- End fitting for a cross tube that ties the two legs of a drone's landing gear together.
- Datum: axis of the M5 bolt that joins it to a clamp on the leg; x toward the cross tube.
- The clamp has two flat ears, 6 mm apart, reaching 11 mm past the bolt. Its barrel begins 12 mm behind the bolt.
- The legs splay, so the fitting must settle a few degrees either way about that bolt.
- Cross tube: 30 mm outside, starting at x 19, with an M5 cross bolt at x 42, square to the clamp's bolt.
- Pull or push along the tube: up to 800 N, when one foot catches on landing.
- Mud, chemicals, hosing.
- Needed: 4,000 a year.

The joint must turn about one bolt and hold a round tube at the other end, so the part is a flat tongue on a closed cup. In PA6-GF30 it is one moulding with a slide for the cup. It doesn't corrode against the aluminium tube.

- The 6 mm tongue fills the gap between the ears. Its round end reaches 10 mm behind the bolt, 2 mm short of the clamp's barrel, so it can turn.
- 800 N on a 5 mm bolt in 6 mm of tongue is 27 MPa of bearing pressure. The tongue's net section beside the hole, about 100 mm², sees 8 MPa.
- The cup begins at x 14.5, 3.5 mm clear of the ears, and takes 37 mm of tube.
- Its wall thins from 3.45 mm at the tube's end to 3.15 mm near the mouth, with a thicker lip at the mouth where a bent tube would pry it open.
- The bore widens slightly toward the mouth, to free the slide. The cross-bolt hole is drilled afterwards.

The model, in build123d:

```python
"""Tube end."""

from build123d import *

CUT = Mode.SUBTRACT
leg_d = 30
end_seat, end_length, end_bolt = 19, 56, 42


def outline(points, r=0):
    """A polygon; a third figure in a point is that corner's own radius."""
    with BuildSketch() as sketch:
        Polygon(*[p[:2] for p in points], align=None)
        for p in points:
            if radius := p[2] if len(p) > 2 else r:
                fillet(sketch.vertices().sort_by_distance(p[:2])[0], radius)
    return sketch.sketch


def disc(d, x=0, y=0):
    with BuildSketch() as sketch, Locations((x, y)):
        Circle(d / 2)
    return sketch.sketch


def prism(sketch, start, end, draft=0, plane=Plane.XY):
    """The sketch from start to end along the plane's normal; it leans in by the draft toward end."""
    solid = Solid.extrude(sketch.face(), (0, 0, end - start))
    if draft:
        walls = [f for f in solid.faces() if f.bounding_box().size.Z > 1e-3]
        solid = solid.draft(walls, Plane.XY, draft if end > start else -draft)
    return plane.location * Pos(0, 0, start) * solid


def pad(sketch, start, end, draft=0, plane=Plane.XY, mode=Mode.ADD):
    add(prism(sketch, start, end, draft, plane), mode=mode)


def pocket(sketch, start, end, draft=0, plane=Plane.XY):
    pad(sketch, start, end, draft, plane, CUT)


def revolved(profile, at=Location()):
    """A body of revolution about z from (radius, z) points."""
    return at * Solid.revolve(Face(Wire.make_polygon([(r, 0, z) for r, z in profile])), 360, Axis.Z)


def turn(profile, at=Location(), mode=Mode.ADD):
    add(revolved(profile, at), mode=mode)


def facing(at, z_dir, x_dir=None):
    return Location(Plane(at, x_dir=x_dir, z_dir=z_dir))


def hole(at, along, d, depth, **more):
    return {"at": tuple(Vector(at)), "along": tuple(Vector(along)), "d": d, "depth": depth, **more}


def drill(holes):
    """Drilled holes with their points; threads at the major diameter."""
    cutters = []
    for h in holes:
        r, depth = h.get("ream", h["d"]) / 2, h["depth"]
        mouth = [(h["tap"] / 2, 0), (h["tap"] / 2, h["tap_depth"]), (r, h["tap_depth"])] if "tap" in h else [(r, 0)]
        cutters.append(revolved([(0, 0), *mouth, (r, depth), (0, depth + 0.6 * r)], facing(h["at"], h["along"])))
    add(cutters, mode=CUT)


tongue_t = 6
end_r = leg_d / 2 + 3.5
tube_end_holes = [hole((end_bolt, 25, 0), (0, -1, 0), 5.3, 50)]


def tube_end_core():
    return revolved([(0, end_seat), (leg_d / 2 + 0.05, end_seat), (leg_d / 2 + 0.4, end_length), (0, end_length)], Plane.YZ.location)


def moulded_tube_end():
    with BuildPart() as end:
        turn([(0, end_seat - 4.5), (end_r - 3, end_seat - 3.5), (end_r, end_seat), (end_r, end_length - 5), (end_r + 1.2, end_length - 4), (end_r + 1.2, end_length - 0.2), (leg_d / 2, end_length), (0, end_length)], Plane.YZ.location)
        pad(outline([(-10, -10, 9.5), (end_seat - 2, -13), (end_seat - 2, 13), (-10, 10, 9.5)]), -tongue_t / 2, tongue_t / 2)
        pocket(disc(5.3), -5, 5)
        add(tube_end_core(), mode=CUT)
    return end.part


with BuildPart() as end:
    add(moulded_tube_end())
    drill(tube_end_holes)

result = end.part
```
